A wearer of a hand prosthesis sets the fingers' resting position by turning a small wheel on the forearm. This loose key turns it.
- The wheel has a hexagon socket 6.3 mm across flats and 4 mm deep, in the middle of its face.
- The key must push the wheel in by 2 mm against a spring of up to 9 N, and turn it while it is down.
- Four screw heads stand 2.15 mm above the wheel's face; their washers come within 4.1 mm of the axis.
- Turning needs about 0.03 N m. Fingers may twist with 0.5 N m by mistake.
- Used by one hand, and carried in a pocket or on a ring.
- 200 a year.

The key has to push and twist at once, so it gets a flat wing for thumb and finger: 22 mm long, 9 high and 5 thick, with its rims rounded.

The shank is a hexagon 6 mm across flats, which leaves 0.15 mm on each side in the socket. Its corners reach 3.5 mm from the axis and pass inside the washers. A neck of 3.5 mm above the socket keeps the wing 1.35 mm clear of the screw heads. The hexagon runs on into the middle of the wing, so the two are one solid.

At 0.5 N m the hexagon sees about 12 MPa in torsion, which PA12 carries. At 200 a year I sinter it and need no mould. The tip has a 0.3 mm chamfer to find the socket, and a 3 mm hole near one end of the wing takes a key ring.

The model, in CadQuery:

```python
"""Adjusting key."""

import math

import cadquery as cq

LEAD_IN = 0.3
KEY_AF, KEY_DEPTH, KEY_NECK, KEY_WING = 6, 4, 3.5, (22, 5, 9)

length, thick, high = KEY_WING
wing_z = KEY_DEPTH + KEY_NECK + high / 2

wing = (
    cq.Workplane("XZ", origin=(0, 0, wing_z))
    .slot2D(length, high)
    .extrude(thick / 2, both=True)
    .faces("|Y")
    .edges()
    .fillet(1)
)
shank = (
    cq.Workplane("XY")
    .polygon(6, KEY_AF / math.cos(math.pi / 6))
    .extrude(wing_z)
    .faces("<Z")
    .edges()
    .chamfer(LEAD_IN)
)
ring_hole = (  # for a key ring
    cq.Workplane("XZ", origin=(length / 2 - 4, 0, wing_z))
    .circle(1.5)
    .extrude(thick, both=True)
)

result = wing.union(shank).cut(ring_hole)
```
